Along the outside of each crawler, left and right, a bar joins two cross plates that stand 348.6 mm apart, each fixed by M6 screws 13 mm above and below the bar's centre line; 40 are needed a year. From the bar's middle, two M8 × 90 screws at x ±48 mm, 11 mm below the centre line, hold it through 58.95 mm spacers and a 6.35 mm plate to threads 20 mm deep, and on its outer face a bumper guide starts at x 56 and takes M4 screws at x 87 and 148, 14.4 mm above and below the line. Slinging the robot lifts each end with up to 350 N, about 133 mm beyond the M8 screws, and cement paste splashes everywhere.

The bumper guide is always at the front, so a plain bar would need a left and a right version. I make it symmetrical about its centre line instead, and turn it over for the other crawler. The M8 holes therefore become upright slots, 9 mm wide, that take the screws 11 mm below or above the line.

It is 12.7 mm 6061-T6 plate, laser-cut to 348.6 × 48 mm. It stays bare, and wet cement attacks aluminium, so the paste must be rinsed off before it sets, out of the slots and grooves too. The ends are tapped M6, 14 mm deep, with 3.35 mm of metal beside each thread.

Across the outer face I mill two grooves, 15 mm wide and 5 mm deep, for the M8 heads. They leave 7.7 mm under each head, so a 90 mm screw gets 17 mm of thread. The heads clear the bumper guide by 1.5 mm.

Slot and groove meet at the weakest section. There 350 N × 133 mm gives about 22 MPa.

The part in build123d (millimetres):

```python
"""Outer bar, as it stands on the right crawler; it is turned over for the left one.

x is forward from the bar's middle, y the height above the floor: the centre line lies at y = 214.
z = 0 is the middle of the thickness, and the outer face, grooved for the M8 heads, is on +z.
"""

from build123d import *

BAR = 12.7
PITCH = {3: 0.5, 4: 0.7, 5: 0.8, 6: 1, 8: 1.25, 10: 1.5, 12: 1.75, 16: 2, 20: 2.5}
CLEAR = {3: 3.4, 4: 4.5, 5: 5.5, 6: 6.6, 8: 9, 10: 11, 12: 13}
MID_Y = 545
BUMPER_Z = 214
BUMPER_SCREWS = [(y, z) for y in (632, 693) for z in (-14.4, 14.4)]
HANGER_V = 48
HANGER_Z = 203
HANGER_GROOVE = (15, 5)
WING_L = 374
WING_Z = 214
WING_H = 48
WING_BAR_L = WING_L - 2 * BAR
WING_SCREWS = (-13, 13)
UP = (0, 0, 1)
STANDING = (Align.CENTER, Align.CENTER, Align.MIN)


def on(point, way=UP, across=None):
    """A frame at a point, with its z along way."""
    return Location(Plane(origin=point, x_dir=across, z_dir=way))


def turned(*outline, axis=None, mode=Mode.ADD):
    """Revolves an outline of (diameter, z); a third number is a chamfer on that corner."""
    corners = [Vector(p[0] / 2, p[1]) for p in outline]
    points = []
    for k, (corner, given) in enumerate(zip(corners, outline)):
        neighbours = corners[k - 1], corners[(k + 1) % len(corners)]
        points += [corner + (other - corner).normalized() * given[2] for other in neighbours] if len(given) > 2 else [corner]
    with BuildPart() as body:
        with BuildSketch(Plane.XZ):
            Polygon(*points, align=None)
        revolve(axis=Axis.Z)
    with Locations(*(axis or [Location()])):
        add(body.part, mode=mode)


def tap(d, depth, frames):
    """Blind threads: the tap drill goes three pitches deeper."""
    core, end = round(d - PITCH[d] + 0.01, 1), depth + 3 * PITCH[d]
    turned((0, 0), (d, 0), (d, -depth), (core, -depth), (core, -end), (0, -end - 0.3 * core), axis=frames, mode=Mode.SUBTRACT)


def pierce(d, points):
    """Round holes in the sketch that is being drawn."""
    with Locations(*points):
        Circle(d / 2, mode=Mode.SUBTRACT)


def wing_bar_ends():
    return [on((s * WING_BAR_L / 2, WING_Z + z, 0), (s, 0, 0)) for s in (-1, 1) for z in WING_SCREWS]


def shifted(points, by):
    return [(x + by[0], y + by[1]) for x, y in points]


width, depth = HANGER_GROOVE
with BuildPart() as bar:
    with BuildSketch():
        with Locations((0, WING_Z)):
            Rectangle(WING_BAR_L, WING_H)
        with Locations((-HANGER_V, WING_Z), (HANGER_V, WING_Z)):
            SlotCenterToCenter(2 * (WING_Z - HANGER_Z), CLEAR[8], rotation=90, mode=Mode.SUBTRACT)
        pierce(4, shifted(BUMPER_SCREWS, (-MID_Y, BUMPER_Z)))
    extrude(amount=BAR / 2, both=True)
    with Locations((-HANGER_V, WING_Z, BAR / 2 - depth), (HANGER_V, WING_Z, BAR / 2 - depth)):
        Box(width, WING_H, depth, align=STANDING, mode=Mode.SUBTRACT)
    tap(6, 14, wing_bar_ends())

result = bar.part
```
